A small research vehicle needs a cross member low on its nose to hold a painted sheet panel. It joins the front faces of two upright steel posts, each 30 mm wide, with centres 120 mm either side of the vehicle's middle. The panel's back must lie 30 mm ahead of those faces, and two M5 screws, entering from the front, hold it 200 mm either side of the middle at the member's mid-height. The worst load is a knee pushing with 200 N at one screw. Road splash reaches it. Five are needed a year.

The panel's plane sets the depth at 30 mm, so I take 30 × 30 × 2.5 mm square tube in S235, welded to the posts. It is sawn square to 480 mm, which leaves 40 mm beyond each screw. From the outer side of a post to the screw is 65 mm, so 200 N gives 13 N m; on a section modulus of 2,230 mm³ that is under 6 MPa. Strength decides nothing here.

The thread does. A 2.5 mm wall holds only three turns of M5, so each screw gets a blind rivet nut in a 7 mm hole. The holes are countersunk to 10 mm, so the nuts sit flush and the panel lies flat. Sawing and two countersunk holes are all the work before welding. Bare S235 would rust in the splash, so the tube is painted with the frame after welding. Paint doesn't reach far inside, so cavity wax is then sprayed in through the open ends.

The model, in CadQuery:

```python
"""Chin tube. x runs across the vehicle to its left, and z forward; the origin is the tube's centre, 15 mm ahead of the posts' front faces."""

import cadquery as cq

TUBE, TUBE_WALL, TUBE_INNER_R = 30, 2.5, 0.5
RIVET_HOLE = 7
RIVET_HEAD = 10
END_TUBE_L = 480
CHIN_SCREW_Y = 200


def square_tube(length, w=TUBE, h=TUBE, wall=TUBE_WALL):
    """Along x, about the origin."""
    bore = cq.Workplane().box(length, w - 2 * wall, h - 2 * wall).edges("|X").fillet(TUBE_INNER_R)
    return cq.Workplane().box(length, w, h).edges("|X").fillet(TUBE_INNER_R + wall).cut(bore)


def make_chin_tube():
    return (
        square_tube(END_TUBE_L)
        .faces(">Z")
        .workplane(origin=(0, 0, TUBE / 2))
        .pushPoints([(-CHIN_SCREW_Y, 0), (CHIN_SCREW_Y, 0)])
        .cskHole(RIVET_HOLE, RIVET_HEAD, 90, depth=TUBE_WALL)
    )


result = make_chin_tube()
```
